- The hollow base of a robot's arm is open below. This part shuts it against splashing water and carries the electronics inside.
- Datum: the turret's axis, x to the rear.
- The base's rim has corners (-60, -32), (18, -79), (183, -79), (183, 79) and (-60, 79).
- Stops with M3 threads stand 1 mm below the rim, through a foam seal: (176, -72), (176, 72), (96, -73), (18, -72.5), (-53.5, -28), (-53.5, 72.5), (98, 74).
- The robot's deck lies 4 mm below the stops; nothing may touch it.
- A circuit board sits on four press-in standoffs, each for a 4.2 mm hole, at x 85 and 151, y -55 and -5.
- A 40 g slip ring stands on the turret's axis, with an M3 thread in its foot.
- 30 a year.

Four millimetres of height, a handful of holes and hardly any load: that is a flat sheet. It is laser-cut from 5052, which stands up well to wet, and then anodised.

At 3 mm it leaves 1 mm of air over the deck. No screw head can stand out there, so all eight M3 screws are countersunk from below. The countersink is 1.7 mm deep and leaves 1.3 mm of straight hole; a 2 mm sheet would leave only 0.3.

The outline follows the rim, with four corners rounded 12 mm and one 6. Seven screws pull the sheet onto the stops, so the seal is squeezed evenly. The eighth holds the slip ring on the turret's axis.

Board and slip ring are fitted to the sheet on the bench, and go into the base together with it.

The part in FreeCAD (millimetres):

```python
"""Base floor. The turret's axis stands at x = TURRET_X, y = 0; x runs to the rear, and z up from the underside."""

import FreeCAD as App
import Part
from FreeCAD import Vector

BOARD_EDGE = 5
BOARDS = {"arm": (-68, -30, 76, 60)}  # middle, length and width
BASE_Y = 79
BASE_WALL = 3
BASE_PLAN = [(-246, -32, 12), (-168, -BASE_Y, 12), (-3, -BASE_Y, 12), (-3, BASE_Y, 12), (-246, BASE_Y, 6)]
BASE_SCREWS = [(-10, -72), (-10, 72), (-90, -73), (-168, -72.5), (-239.5, -28), (-239.5, 72.5), (-88, 74)]
TURRET_X = -186
CLEAR = {2: 2.4, 3: 3.4, 4: 4.5, 5: 5.5, 6: 6.6, 8: 9}


def pad(points, height):
    """A polygon; a third number at a corner is its radius."""
    corners = [Vector(x, y, 0) for x, y, r in points]
    solid = Part.Face(Part.makePolygon(corners + corners[:1])).extrude(Vector(0, 0, height))
    for x, y, r in points:
        middle = Vector(x, y, height / 2)
        solid = solid.makeFillet(r, [e for e in solid.Edges if e.CenterOfMass.distanceToPoint(middle) < 0.01])
    return solid


def drilled(d, centres, height):
    return [Part.makeCylinder(d / 2, height, Vector(x, y, 0)) for x, y in centres]


def countersunk(m, centres, height):
    """For ISO 10642 heads."""
    sink = (2.24 * m - CLEAR[m]) / 2
    tools = []
    for x, y in centres:
        head = Part.makeCone(2.24 * m / 2, CLEAR[m] / 2, sink, Vector(x, y, 0))
        shank = Part.makeCylinder(CLEAR[m] / 2, height - sink, Vector(x, y, sink))
        tools.append(head.fuse(shank))
    return tools


def board_holes(name):
    x, y, length, width = BOARDS[name]
    return [(x + i * (length / 2 - BOARD_EDGE), y + j * (width / 2 - BOARD_EDGE)) for i in (-1, 1) for j in (-1, 1)]


def make_base_floor():
    floor = pad(BASE_PLAN, BASE_WALL)
    floor = floor.cut(countersunk(3, [*BASE_SCREWS, (TURRET_X, 0)], BASE_WALL))
    return floor.cut(drilled(4.2, board_holes("arm"), BASE_WALL))


result = make_base_floor()
Part.show(result)
```
